The cable space of a 500 mm wide switchgear panel is closed by a cover that one person lifts off with two hands. This part is its main sheet. Datum: panel centre, front face of the frame posts, ground; x right, y forward, z up, mm.

- It closes against the posts at y0, within x±248.
- Plinth top at z60, control box underside at z1240; the cover lifts 21 before it comes away.
- Hook strips, 3 thick, join its back at x±226, y18.
- Flat caps close its top and bottom from inside, back to y3, but for a notch in each at x142, 14 wide and 15 deep. The bolt that holds the cover down comes through the upper one.
- Handle: fixing points at x±111, z1060, reached from behind, for 4.8 mm screws.
- A plastic pane, 194 × 262, lies on its back at x0, z824, and is to show from the front.
- Indoors; no 2.5 mm probe may enter.
- A fault behind it can reach 0.15 bar before a rear flap opens.
- 1200 a year.

Lifting off by hand calls for a light sheet, and a fault behind it for a stiff one. The cover is 2 mm DC01, laser cut, given six upright folds, and powder coated after welding. It weighs about 540 × 1143 × 2 × 7.85×10⁻⁶ = 9.7 kg before piercing.

The side returns are 20 mm deep and rest on the posts. Flat wings beside them bring the sheet's back to y 18, where the hook strips join. The middle stands 12 mm further forward, and the step stiffens the sheet along its height.

It runs from z 62 to 1205. The lower edge clears the plinth by 2 mm, but whether that keeps the probe out must be tested. The notch in the lower cap, 14 × 15 mm, does let it in; no bolt uses it, and that cap must be made without it. Both caps also end 3 mm short of the posts, which lets the probe in along their whole width; they must reach back to y 0. The bolt, 11 × 5 mm, does not fill the upper notch, and whether the probe gets in past it must be tested too. Fully lifted, the cover leaves 14 mm under the control box.

The pane shows through 59 diamonds of 19 mm, with 5 mm webs between them.

At 0.15 bar the cover sees 0.015 × 492 × 1143 = 8.4 kN. The sheet will bulge, and whether it stays on must be tested.

The powder also covers the hooks, so they don't surely earth this sheet, which stands in front of 12 kV cables. An M6 earth stud, 20 mm long, is therefore welded to its back at x−170, z150 and masked from the powder. It ends 10 mm inside the edges of the returns, clear of the frame. Between two nuts it holds the ring of a 16 mm² flexible copper lead, which runs to the panel's galvanised floor; the floor's designer is asked for an M6 stud there, 20 mm high, at x−170, y−50. With the cover standing on the ground half a metre in front of the posts, the lead needs about 0.6 m; it is 1 m long, and its slack lies on the floor. It is undone only once the cover is set down, and done up again before the cover is hung.

The model, in FreeCAD, shows the earth stud without its nuts and lead; it doesn't show the caps, so the changes to them aren't in it:

```python
"""Narrow cable cover.

The origin is on the front face of the posts, at the middle of the cover's lower edge, 62 above ground; y runs rearward, against the brief's.
The heights among the constants count from the ground.
"""

import math
import FreeCAD as App
import Part
from FreeCAD import Vector

NARROW = 500
T = 2  # sheet; every bend has an inside radius of one thickness
EDGE_BREAK = 0.3  # on the cut edges of sheets that hands meet and that are too large to tumble
COVER_Z, COVER_IN, WING_Y, COVER_Y, WING, SLOPE = (62, 1205), 4, -20, -32, 42, 15
DIAMOND, DIAMOND_PITCH = 19, 34
LATTICE = (824, 5, 7)  # height of the middle, columns, rows
HANDLE_Z = 1073
HANDLE_L = 282
HANDLE_SCREW = (30, 13)
EARTH_STUD_AT, EARTH_STUD_D, EARTH_STUD_L = (-170, 150), 6, 20  # M6, welded to the back and masked from the powder
Y, Z = Vector(0, 1, 0), Vector(0, 0, 1)


def outline(*corners):
    """A face through corners (x, y), or (x, y, radius) where they are rounded."""
    points = [Vector(corner[0], corner[1], 0) for corner in corners]
    stretches = []
    for i, (x, y, *radius) in enumerate(corners):
        point = points[i]
        if not radius:
            stretches.append([point])
            continue
        before = (points[i - 1] - point).normalize()
        after = (points[(i + 1) % len(points)] - point).normalize()
        half = before.getAngle(after) / 2
        reach = radius[0] / math.tan(half)
        middle = (before + after).normalize() * (radius[0] / math.sin(half) - radius[0])
        stretches.append([point + before * reach, point + middle, point + after * reach])
    edges = []
    for stretch, following in zip(stretches, stretches[1:] + stretches[:1]):
        if len(stretch) == 3:
            edges.append(Part.Arc(*stretch).toShape())
        edges.append(Part.LineSegment(stretch[-1], following[0]).toShape())
    return Part.Face(Part.Wire(edges))


def folded(points, t, length):
    """A folded section along its middle line, drawn out along z."""
    line = [Vector(x, y, 0) for x, y in points]
    ways = [(b - a).normalize() for a, b in zip(line, line[1:])]
    sides = {1: [], -1: []}
    for point, before, after in zip(line, [ways[0], *ways], [*ways, ways[-1]]):
        mitre = Z.cross(before + after) * (1 / (1 + before.dot(after)))
        turn = before.cross(after).z
        for side, corners in sides.items():
            corner = point + mitre * (side * t / 2)
            radius = t + t * (turn * side < 0)
            corners.append((corner.x, corner.y, radius)[: 3 if abs(turn) > 1e-6 else 2])
    return outline(*sides[-1], *sides[1][::-1]).extrude(Z * length)


def cover_section(width, inset, rear=0):
    """The cover's folds in plan, moved in from its outer face."""
    shift = inset * math.tan(math.atan2(WING_Y - COVER_Y, SLOPE) / 2)
    edge, wing = width / 2 - COVER_IN - inset, width / 2 - WING - shift
    right = [(wing - SLOPE, COVER_Y + inset), (wing, WING_Y + inset), (edge, WING_Y + inset), (edge, rear)]
    return [(-x, y) for x, y in right[::-1]] + right


def deburred(sheet, height):
    """A sheet of the outer skin, chamfered on both sides of its outline; the chamfers run on round the bends."""
    edges = []
    for edge in sheet.Edges:
        centre = edge.CenterOfMass
        on_outline = abs(centre.z) < 1e-4 or abs(centre.z - height) < 1e-4 or abs(centre.y) < 1e-4
        if on_outline and edge.Length > DIAMOND + 1:
            edges.append(edge)
    return sheet.makeChamfer(EDGE_BREAK, edges)


def lattice():
    """The middles (x, z) of the diamonds."""
    z, columns, rows = LATTICE
    return [
        ((i - (columns - fewer - 1) / 2) * DIAMOND_PITCH, z - COVER_Z[0] + (j - (rows - fewer - 1) / 2) * DIAMOND_PITCH)
        for fewer in (0, 1)
        for i in range(columns - fewer)
        for j in range(rows - fewer)
    ]


def diamond(x, y, z, size):
    """A square wire on its corner, facing along y."""
    r = size / math.sqrt(2)
    return Part.makePolygon([
        Vector(x + r, y, z), Vector(x, y, z + r), Vector(x - r, y, z), Vector(x, y, z - r), Vector(x + r, y, z)
    ])


height = COVER_Z[1] - COVER_Z[0]
cover = deburred(folded(cover_section(NARROW, T / 2), T, height), height)

openings = [Part.Face(diamond(x, COVER_Y - T, z, DIAMOND)).extrude(Y * (3 * T)) for x, z in lattice()]
for side in (-1, 1):
    screw = Vector(side * (HANDLE_L / 2 - HANDLE_SCREW[0]), COVER_Y - T, HANDLE_Z - HANDLE_SCREW[1] - COVER_Z[0])
    openings.append(Part.makeCylinder(5.3 / 2, 3 * T, screw, Y))
cover = cover.cut(openings)

bevels = [
    Part.makeLoft(
        [diamond(x, COVER_Y, z, DIAMOND + 2 * EDGE_BREAK), diamond(x, COVER_Y + EDGE_BREAK, z, DIAMOND)], True, True
    )
    for x, z in lattice()
]
cover = cover.cut(bevels)

x, z = EARTH_STUD_AT
root = Vector(x, COVER_Y + T / 2, z - COVER_Z[0])  # in the middle of the sheet, so that the two become one solid
cover = cover.fuse(Part.makeCylinder(EARTH_STUD_D / 2, T / 2 + EARTH_STUD_L, root, Y))

result = cover
Part.show(result)
```
